A chain drive on a conveyor needs a fixed back wall for its guard, 30 a year. Take the driven shaft's axis as datum: it is 40 mm thick and carries a sprocket whose chain reaches a radius of 99 mm. The motor shaft, 30 mm thick, lies 680 mm along and 410 mm below, with a smaller sprocket. To tension the chain, the motor slides level, 4 mm toward the driven shaft and 20 mm away, while the wall stays still. The wall is held by one M8 screw in a frame boss on the line between the shafts, 289 mm from the datum, and by two M8 screws in the motor's nose, 40 mm above and below its shaft. The rest of the guard, a 2 mm thick rim and face, follows the wall's outline and is held by two posts welded to it. Clay dust and chain vibration act on it.

The wall is flat and full of openings, so one laser cut makes it complete. I use 3 mm DC01 sheet, stiff enough to carry posts and cover between its screws.

The shafts are 794 mm apart. The outline is a long rounded shape with a radius of 108 mm round both. Inside the 2 mm rim, that leaves about 7 mm beside the chain on the large sprocket.

The motor has to slide while the wall stays, so its shaft and both nose screws pass through level slots with 24 mm of movement. They are set 8 mm off the nominal position, which gives 4 mm one way and 20 mm the other. The shaft's slot is 36 mm wide and those for the screws 9 mm, with 17.5 mm of sheet between them.

The driven shaft gets a 50 mm hole, 5 mm clear all round, and the frame boss a plain 9 mm hole.

The model, in build123d:

```python
"""Guard back. It stays with the frame; the motor's shaft and nose screws slide in level slots.

The origin lies on the driven shaft's axis, on the wall's motor side, and z points to the chain.
x runs to the motor's shaft, 31 degrees below level, and y points downward, so level lies at -31 degrees here.
"""

import math
from build123d import *

def shifted(points, x, y):
    return [(u + x, v + y) for u, v in points]


def polar(r, angle, x=0, y=0):
    return x + r * math.cos(math.radians(angle)), y + r * math.sin(math.radians(angle))


def circle_of(d, count, first=0, x=0, y=0):
    return [polar(d / 2, first + 360 * k / count, x, y) for k in range(count)]


CLEAR = {4: 4.5, 5: 5.5, 6: 6.6, 8: 9, 10: 11, 12: 13.5, 14: 15.5, 16: 17.5}
FLAT_TUBE, SQUARE_TUBE = (100, 50, 3), (60, 60, 3)
PILLOW_HEIGHT = 49.2
PAD_T = 15
PILLOW_RISE = SQUARE_TUBE[1] + PAD_T + PILLOW_HEIGHT
FEED_Y = -750
FEED_Z = 1000
RETURN_TOP = FEED_Z - PILLOW_RISE
CRADLE_Z = 360
CRADLE_BEAM_TOP = CRADLE_Z + FLAT_TUBE[0]
FEED_MOTOR_Y = -70
FEED_MOTOR_HEIGHT = 120
MOTOR_BED = (200, 450, 10)
FEED_SLIDE, FEED_SLIDE_SHIFT = 24, 8  # the motor slides 4 in and 20 out to tension its chain
FEED_MOTOR_Z = CRADLE_BEAM_TOP + MOTOR_BED[2] + FEED_MOTOR_HEIGHT
FEED_DRIVE_RUN = (0, FEED_MOTOR_Y - FEED_Y, FEED_MOTOR_Z - FEED_Z)
FEED_DRIVE_L = math.hypot(*FEED_DRIVE_RUN)
FEED_DRIVE_SLOPE = math.degrees(math.atan2(-FEED_DRIVE_RUN[2], FEED_DRIVE_RUN[1]))
GUARD_R = 108
GUARD_BACK_T = 3
GUARD_BOSS_AT = ((FEED_Z - RETURN_TOP + FLAT_TUBE[1] / 2) / math.sin(math.radians(FEED_DRIVE_SLOPE)), 0)
NOSE_SCREW_CIRCLE = 80
GUARD_SHAFT_HOLE = 50
GUARD_MOTOR_SLOT = 36
GUARD_NOSE_SCREWS = circle_of(NOSE_SCREW_CIRCLE, 2, 90 - FEED_DRIVE_SLOPE, FEED_DRIVE_L)


def holes(plane, points, d, depth=None):
    with Locations(plane), Locations(*points):
        Hole(d / 2, depth)


def guard_outline(r):
    with BuildSketch() as sketch, Locations((FEED_DRIVE_L / 2, 0)):
        SlotCenterToCenter(FEED_DRIVE_L, 2 * r)
    return sketch.sketch


shift = polar(FEED_SLIDE_SHIFT, -FEED_DRIVE_SLOPE)
with BuildPart() as piece:
    with BuildSketch():
        add(guard_outline(GUARD_R))
        for points, width in (([(FEED_DRIVE_L, 0)], GUARD_MOTOR_SLOT), (GUARD_NOSE_SCREWS, CLEAR[8])):
            with Locations(*shifted(points, *shift)):
                SlotCenterToCenter(FEED_SLIDE, width, rotation=-FEED_DRIVE_SLOPE, mode=Mode.SUBTRACT)
    extrude(amount=GUARD_BACK_T)
    Hole(GUARD_SHAFT_HOLE / 2)
    holes(Plane.XY, [GUARD_BOSS_AT], CLEAR[8])

result = piece.part
```
